A 33 g toy hangs under a taut string, 1 to 2 mm thick, and moves along it on two limbs that take turns. This is the right-hand limb; 100,000 are made a year. Measure outward from the middle plane, where the string runs, and up from the crank's axis. A crank pin circles that axis at a 6 mm radius, and a fixed pin stands 17.5 mm above it. Both pins are 4.3 mm at their ends and about 4.4 mm at their roots. They offer room from 17.5 to 23.3 mm outward, with caps on the ends. Each half turn should carry the toy at least 28 mm. A panel tray, up to 17.3 mm from the middle, lies 36 to 41 mm up when level. The opposite limb crosses the middle plane too, half a turn later. Each limb bears the whole 0.32 N in turn.

Step length sets the height. An eye rides on the crank pin and a slot slides on the fixed pin, so the limb leans 18.9° each way when the crank pin is level with its axis. With the throat 70 mm above the eye, a half turn gives 2 x (70 x sin 18.9° − 6) = 33 mm.

Eye and slot are 4.7 mm wide at the inner side and 5.3 mm deep, so the limb stays upright on its pins. The slot is 18.7 mm long, longer than the 12 mm stroke needs.

The blade bends outward to pass the tray, then inward over the string. There it ends in an inverted V whose throat lies 1 mm past the middle. The slopes guide the string in, and the short overreach leaves room for the other limb to cross.

I mould it in ABS, 2.2 mm thick. Stress is only about 1 MPa, so stiffness matters more. A plain blade would bend outward under load, and the rib outside reduces that.

The model, in CadQuery:

```python
"""Right hook, drawn upright. The origin lies in the middle plane, level with the eye's centre and not with the crank's axis: X runs aft, Y up and Z outward."""

from math import radians, tan
import cadquery as cq

DRAFT = 0.7
RIB = 1.0
EDGE_R, LEAD = 0.4, 0.3  # edge radii: of the blade and its rib, and of the walls round eye and slot
SLIP = 0.05
PIN_END_X = 23.3
HOOK_X, HOOK_T, HOOK_W, HOOK_RIB = 17.7, 2.2, 13, 1.3
HOOK_FOOT, HOOK_FOOT_R, HOOK_KNEE, HOOK_KNEE_R = 3.3, 5.8, 33, 12
HOOK_APEX_X, HOOK_THROAT, HOOK_TOP = -1, 70, 73  # the raised hook leans in by its play, and still passes over the other's V
HOOK_TOP_W, HOOK_TOP_AFT, HOOK_TIP_W = 8.4, 14.6, 5
HOOK_INSIDE = [(HOOK_X, -2 * HOOK_FOOT, 0), (HOOK_X, 30.5, 7), (20.6, 35.5, 4), (20.6, 49.2, 4), (11.6, 60, 4), (3.9, 65.5, 12),
               (HOOK_APEX_X, HOOK_THROAT, 0.7), (-8.7, 63.6, 0)]
HOOK_OUTSIDE = [(HOOK_X + HOOK_T, -2 * HOOK_FOOT, 0), (HOOK_X + HOOK_T, 29.9, 5), (22.8, 34.9, 6), (22.8, 50, 6), (13, 61.7, 6), (5.2, 67.3, 10),
                (HOOK_APEX_X, HOOK_TOP, 1.6), (-9.6, 64.7, 0)]
HOOK_RIDGE = [(20.9, 0, 0), (20.9, 29.6, 4), (23.8, 34.6, 7), (23.8, 50.4, 7), (13.6, 62.5, 7), (6.3, 66.3, 0)]
EYE_RING_D, EYE_BORE, SLOT_LOW, SLOT_HIGH = 7, 4.7, 11, 25
HOOK_END_X = PIN_END_X - LEAD
SLOPE = tan(radians(DRAFT))


def rounded_polygon(corners):
    """A face through (x, y, radius) corners."""
    outline = cq.Sketch().polygon([c[:2] for c in corners + corners[:1]])
    for x, y, radius in corners:
        if radius:
            outline = outline.reset().vertices(cq.selectors.NearestToPointSelector((x, y, 0))).fillet(radius)
    return outline.reset()


def hook_outline(half_low, half_top, foot_r):
    """The hook or its rib seen from the side: straight up to the knee, then leaning aft."""
    return rounded_polygon([(-half_low, -HOOK_FOOT, foot_r), (half_low, -HOOK_FOOT, foot_r), (half_low, HOOK_KNEE, HOOK_KNEE_R),
                            (HOOK_TOP_AFT + half_top, HOOK_TOP, 0), (HOOK_TOP_AFT - half_top, HOOK_TOP, 0), (-half_low, HOOK_KNEE, HOOK_KNEE_R)])


def across_hook(corners):
    """A solid that has this outline seen from the front, wider than the hook."""
    side = cq.Plane(origin=(3 * HOOK_W, 0, 0), xDir=(0, 0, 1), normal=(-1, 0, 0))
    return cq.Workplane(side).placeSketch(rounded_polygon(corners)).extrude(6 * HOOK_W)


def eye_and_slot(width):
    """Drafted eye and slot of this width, from the blade's inside to the end of the walls."""
    return (
        cq.Workplane("XY", origin=(0, 0, HOOK_X))
        .circle(width / 2)
        .moveTo(0, (SLOT_LOW + SLOT_HIGH) / 2)
        .slot2D(SLOT_HIGH - SLOT_LOW + width, width, 90)
        .extrude(HOOK_END_X - HOOK_X, taper=DRAFT)
    )


def count_faces(edge, faces):
    """How many of these faces the edge bounds."""
    return sum(any(edge.isSame(e) for e in f.Edges()) for f in faces)


# The bent blade, drafted both ways from the top of its V
spare = SLOPE * (HOOK_X - HOOK_APEX_X)
hook = (
    cq.Workplane("XY", origin=(0, 0, HOOK_APEX_X))
    .placeSketch(hook_outline(HOOK_W / 2 + spare, HOOK_TOP_W / 2, HOOK_FOOT_R))
    .extrude(2 * HOOK_X, taper=DRAFT)
    .mirror("XY", (0, 0, HOOK_APEX_X), union=True)
    .intersect(across_hook(HOOK_INSIDE + HOOK_OUTSIDE[::-1]))
)

# The tip narrows from behind
tip_x, tip_z, _ = HOOK_OUTSIDE[-1]
front = -HOOK_W / 2 + (HOOK_TOP_AFT + (HOOK_W - HOOK_TOP_W) / 2) * (tip_z - HOOK_KNEE) / (HOOK_TOP - HOOK_KNEE)
shoulder = HOOK_TOP_AFT + HOOK_TOP_W / 2
wedge = (
    cq.Workplane("XZ", origin=(0, HOOK_TOP, 0))
    .polyline([(shoulder, HOOK_APEX_X - HOOK_T), (front + HOOK_TIP_W, tip_x - LEAD), (shoulder, tip_x - LEAD)])
    .close()
    .extrude(2 * HOOK_TOP)
)
hook = hook.cut(wedge)
flanks = [f for f in hook.faces().vals() if abs(f.normalAt().x) > 0.1 or f.Center().y < 0]
hook = hook.edges().filter(lambda e: count_faces(e, flanks) == 1).fillet(EDGE_R)

# Stiffening rib
rib = (
    cq.Workplane("XY")
    .placeSketch(hook_outline(HOOK_RIB / 2 + spare, HOOK_RIB / 2, 0))
    .extrude(2 * HOOK_X, taper=DRAFT)
    .intersect(across_hook(HOOK_RIDGE + [(x + RIB, max(z, 0), 0) for x, z, _ in HOOK_INSIDE[5::-1]]))
)
cheeks = [f for f in rib.faces().vals() if abs(f.normalAt().x) > 0.5]
crest = [f for f in rib.faces().vals() if abs(f.normalAt().x) <= 0.5 and f.normalAt().z > 0.2]
rib = rib.edges().filter(lambda e: count_faces(e, crest) and count_faces(e, cheeks)).fillet(EDGE_R)
hook = hook.union(rib)

# Eye for the crank pin and slot for the guide pin
hook = (
    hook.union(eye_and_slot(EYE_RING_D))
    .edges(cq.selectors.BoxSelector((-HOOK_W, -HOOK_W, HOOK_END_X - SLIP), (HOOK_W, SLOT_HIGH + EYE_BORE, HOOK_END_X + SLIP)))
    .fillet(LEAD)
    .cut(eye_and_slot(EYE_BORE))
)

result = hook
```
